- Closes the inner side of a robot's drive wheel, keeps its bearing in place and holds the shaft seal. It turns with the wheel at 11 rpm.
- Datum: the wheel's recessed face, which has six M6 threads on an 86 mm circle. The recess is entered through a 120 mm mouth.
- Bearing: 35 x 62 x 14; its outer ring starts 10 mm inside the face, in a 61.98 mm bore. Only that ring may be touched; the inner one ends at 44 mm diameter.
- Seal: 45 x 55 x 7, running on a fixed 45 mm axle.
- A fixed flange, 92 mm in diameter, stands 8 mm outside the face.
- Blasting dust, water and paint. 80 a year.

Only 8 mm lies between the wheel's face and the fixed flange. The cover's plate is 6 mm thick and leaves 2 mm of air. For the same reason the M6 screws are countersunk, 3.4 mm deep.

It is turned from 6061-T6 bar. The 104 mm plate passes the 120 mm mouth. A spigot of 61.92 mm enters the bearing's bore with 0.06 mm of play and reaches 10 mm, to the outer ring. Its inside is 55 mm, well clear of the inner ring.

The seal is 7 mm wide, more than the plate, so its seat runs 1 mm into the spigot and the seal ends flush. An inner lip, 3 mm thick, stops it there. The lip's 49 mm opening clears the axle by 2 mm all round. The seal's seat is bored in the second chucking.

Laid dry against the wheel's face, the plate would let water creep under it and through the spigot's 0.06 mm of play to the bearing, behind the shaft seal. The cover is therefore fitted on a thin bead of sealant, 70 mm in diameter, which lies between the bore and the screws. The screws stand outside the bead and go in with thread locker, which seals their threads. The bead is laid afresh whenever the cover has been off.

The part in CadQuery (millimetres):

```python
"""Seal cover."""

import cadquery as cq

CLEARANCE = {3: 3.4, 4: 4.5, 5: 5.5, 6: 6.6, 8: 9.0, 10: 11.0, 12: 13.0}
SUNK_HEAD = 2.24  # ISO 10642 head, in thread diameters
LEAD_IN = 0.5
SLIP = 0.04  # taken off the spigot's radius, from the bearing's nominal size

WHEEL_BEARING = (35, 62, 14)
LIP_SEAL = (45, 55, 7)
HUB_DISH = 36
HUB_SEAT = 46
HUB_SHOULDER_D = 55
HUB_BOLTS = (86, 6)
FLANGE_D = 104
SEAL_COVER_T = 6

# The plate's face at z = 0 is fitted on a thin bead of sealant, 70 in diameter.
pilot, reach, seat = (WHEEL_BEARING[1] - 2 * SLIP) / 2, HUB_SEAT - HUB_DISH, SEAL_COVER_T - LIP_SEAL[2]
cover = (
    cq.Workplane("XZ")
    .polyline([
        (HUB_SHOULDER_D / 2, -reach),
        (pilot - LEAD_IN, -reach),
        (pilot, -reach + LEAD_IN),
        (pilot, 0),
        (FLANGE_D / 2, 0),
        (FLANGE_D / 2, SEAL_COVER_T - LEAD_IN),
        (FLANGE_D / 2 - LEAD_IN, SEAL_COVER_T),
        (LIP_SEAL[1] / 2 + LEAD_IN, SEAL_COVER_T),
        (LIP_SEAL[1] / 2, SEAL_COVER_T - LEAD_IN),
        (LIP_SEAL[1] / 2, seat),
        (LIP_SEAL[0] / 2 + 2, seat),
        (LIP_SEAL[0] / 2 + 2, seat - 3),
        (HUB_SHOULDER_D / 2, seat - 3),
    ])
    .close()
    .revolve(360, (0, 0), (0, 1))
    .faces(">Z")
    .workplane(origin=(0, 0, SEAL_COVER_T))
    .polarArray(HUB_BOLTS[0] / 2, 0, 360, HUB_BOLTS[1])
    .cskHole(CLEARANCE[6], SUNK_HEAD * 6, 90)
)

result = cover
```
